- Moving part of a flush, non-spill coolant valve. It slides between a housing and a fixed stem.
- Datum: the closed front face, level with the stem's face; distances run rearward in mm.
- Housing: bore 8.1 up to a shoulder at 7.2, where its edge is broken to 8.3, then 9.0. Two four-lobed rings, 1.78 thick, lie in 11.0 grooves centred at 1.65 and 4.55.
- Stem: head 4.7 to 4.9 across, ending at 3.6. Its O-ring, 1.2 thick on a 3.1 floor, is centred at 2.35. Four ribs, 1.1 thick and 4.7 across, follow; they step up to 6.6 at 14.7.
- Spring: 8.7 outside, 6.9 inside; pushes forward with about 16 N.
- An insert's 7.9 nose pushes the front face back 5.8, and needs at least 0.5 more travel.
- Pressure closes it: 13.8 bar, proof 36.
- Open flow area: 8 mm² or more.
- Water-glycol, −17 to 115 °C; 50,000 a year.

Both surfaces seal, so both have to be smooth and free of a parting line. Moulding PPSU along the axis, in polished steel, gives that.

The outside is 8.0 mm at the shoulder and drafts to 7.9 mm near the front, which squeezes the two rings by 13 to 14%. Inside, a parallel 5.0 mm land squeezes the O-ring by about 20%. Behind the land the bore opens to 5.6 mm. Round the ribs at the land, about 10 mm² stays open.

The sleeve meets both seals again each time it closes, so 20 degree cones lead them on. They start at 7.3 mm outside, where the rings in their grooves measure 7.44 mm, and at 5.7 mm inside against 5.5 mm.

An 8.8 mm collar, 1 mm long, stops on the shoulder and carries the spring. At proof it bears 30.6 mm² × 3.6 MPa + 16 N = 126 N, about 21 MPa on the shoulder. Its rear end leaves 6.5 mm of stroke. A small flat on the collar keeps the gate's scar off the housing bore.

CAD program (FreeCAD, mm):

```python
"""Valve sleeve. Cones lead the seals onto its outside and onto the parallel land in its bore.

The axis is Y. The front face, from which the brief measures, lies at y = 8.6 here.
"""

from math import radians, tan
import FreeCAD as App
import Part
from FreeCAD import Vector

LEAD_ANGLE = 20
SHOULDER_Y = 15.8
GROOVE_YS = (9.2, 12.1)
DRAFT = 0.5
FACE_Y = 8.6
SLEEVE_D, SLEEVE_BORE_D, COLLAR_D, COLLAR_W = 8.0, 5.0, 8.8, 1.0
SLEEVE_TIP_D, SLEEVE_MOUTH_D, SLEEVE_REAR_D = 7.3, 5.7, 5.6  # each lead-in starts clear of its seal
HEAD_L = 3.6
GATE_FLAT = 0.3  # keeps the gate's scar clear of the bore
LEAD_RUN = 1 / (2 * tan(radians(LEAD_ANGLE)))  # a lead-in's length for each mm of diameter
HEAD_END = FACE_Y + HEAD_L
COLLAR_END = SHOULDER_Y + COLLAR_W


def turned(*corners):
    """The half section through these corners, revolved about Y."""
    points = [Vector(d / 2, y, 0) for d, y, *_ in corners]
    section = Part.Face(Part.makePolygon(points + points[:1]))
    body = section.revolve(Vector(0, 0, 0), Vector(0, 1, 0), 360)
    for _, y, *radius in corners:
        if radius:
            # a turned edge has its centre on the axis
            centre = Vector(0, y, 0)
            edge = min(body.Edges, key=lambda e: e.CenterOfMass.distanceToPoint(centre))
            body = body.makeFillet(radius[0], [edge])
    return body


draft = 2 * tan(radians(DRAFT))
nose_d = SLEEVE_D - (SHOULDER_Y - GROOVE_YS[0]) * draft
nose_y = FACE_Y + (nose_d - SLEEVE_TIP_D) * LEAD_RUN
land_y = FACE_Y + (SLEEVE_MOUTH_D - SLEEVE_BORE_D) * LEAD_RUN
rear_y = HEAD_END + (SLEEVE_REAR_D - SLEEVE_BORE_D) * LEAD_RUN
sleeve = turned((SLEEVE_TIP_D, FACE_Y), (nose_d, nose_y, 0.5), (SLEEVE_D, SHOULDER_Y), (COLLAR_D, SHOULDER_Y),
                (COLLAR_D, COLLAR_END), (SLEEVE_REAR_D + (COLLAR_END - rear_y) * draft, COLLAR_END), (SLEEVE_REAR_D, rear_y),
                (SLEEVE_BORE_D, HEAD_END), (SLEEVE_BORE_D, land_y, 0.5), (SLEEVE_MOUTH_D, FACE_Y))

gate_side = Part.makeBox(
    COLLAR_D, 2 * COLLAR_W, 2 * GATE_FLAT,
    Vector(-COLLAR_D / 2, SHOULDER_Y - COLLAR_W / 2, COLLAR_D / 2 - GATE_FLAT),
)

result = sleeve.cut(gate_side)
Part.show(result)
```
